The door of a wet blast cabinet carries a coded magnet that tells a switch on the roof's edge that it is shut, and this part holds the magnet in place through every slam; 40 a year, indoors in the wet. With the door shut, and measured out from the cabinet's side wall, up from the floor and back from the front, the magnet must fill 5 to 30 mm, 1,996 to 2,009 mm and 321 to 409 mm, with the 5 mm gap to the switch left free; it weighs 60 g and has two upright M4 threads 68 mm apart, in the middle of its width. The door's outer face is 35 mm off the wall and its top edge 1,966 mm up, with two M6 studs standing out of it 1,951 mm up, 331 and 399 mm back.

The magnet sits above the door's top edge and inward of its outer face, so the bracket is an angle that climbs the outside of the door and reaches in over the magnet. One fold in 3 mm sheet makes it. The material is 304, which is hardly magnetic and so disturbs the switch little.

The magnet hangs under the level leg by two screws through 4.5 mm holes. That leg ends level with the magnet's face and leaves the 5 mm gap open. On the other side there are 5 mm between magnet and upright leg, enough for the 4 mm inside radius of the fold.

The upright leg laps the door by 30 mm, with its two 6.6 mm holes in the middle of that lap. The bracket is 88 mm long, as long as the magnet, and both pairs of holes are 68 mm apart. The clearance round the magnet's screws allows 0.25 mm either way to set the gap.

The model, in CadQuery:

```python
"""Magnet bracket. The origin is the middle of the magnet's underside: 17.5 mm out from the side wall, 365 back from the front and
1,996 up from the floor. x points out from the wall, y back and z up."""

import cadquery as cq

M4 = (4, 0.7)
M6 = (6, 1)
CLEAR = {M4: 4.5, M6: 6.6}  # holes for screws to ISO 273
ROOF_Z = 1990
SHEET, SHEET_R = 3, 4  # thickness of the bracket's sheet; inside bend radius
DOOR_TOP = 1966
DOOR_OUT = 35
SENSOR_Y, SENSOR_L, SENSOR_W, SENSOR_H, SENSOR_HOLES, SENSOR_GAP = 365, 88, 25, 13, 68, 5
SENSOR_PAD = 6
SENSOR_Z, SENSOR_SCREWS = ROOF_Z + SENSOR_PAD, [(0, side * SENSOR_HOLES / 2) for side in (-1, 1)]
MAGNET_LAP = 30  # of the magnet's bracket on the door

BOTH = (-1, 1)
MAGNET_STUDS = [(SENSOR_Y + side * SENSOR_HOLES / 2, DOOR_TOP - MAGNET_LAP / 2) for side in BOTH]

x = DOOR_OUT - SENSOR_GAP - SENSOR_W / 2
bottom = DOOR_TOP - SENSOR_Z - MAGNET_LAP
outer_r = SHEET_R + SHEET

bracket = (
    cq.Workplane("XZ")
    .moveTo(-SENSOR_W / 2, SENSOR_H)
    .lineTo(x - SHEET_R, SENSOR_H)
    .tangentArcPoint((SHEET_R, -SHEET_R))
    .lineTo(x, bottom)
    .lineTo(x + SHEET, bottom)
    .lineTo(x + SHEET, SENSOR_H - SHEET_R)
    .tangentArcPoint((-outer_r, outer_r))
    .lineTo(-SENSOR_W / 2, SENSOR_H + SHEET)
    .close()
    .extrude(SENSOR_L / 2, both=True)
)
bracket = (
    bracket.copyWorkplane(cq.Workplane("XY", origin=(0, 0, SENSOR_H)))
    .pushPoints(SENSOR_SCREWS)
    .circle(CLEAR[M4] / 2)
    .cutBlind(SHEET)
)
bracket = (
    bracket.copyWorkplane(cq.Workplane("YZ", origin=(x, 0, 0)))
    .pushPoints([(y - SENSOR_Y, z - SENSOR_Z) for y, z in MAGNET_STUDS])
    .circle(CLEAR[M6] / 2)
    .cutBlind(SHEET)
)

result = bracket
```
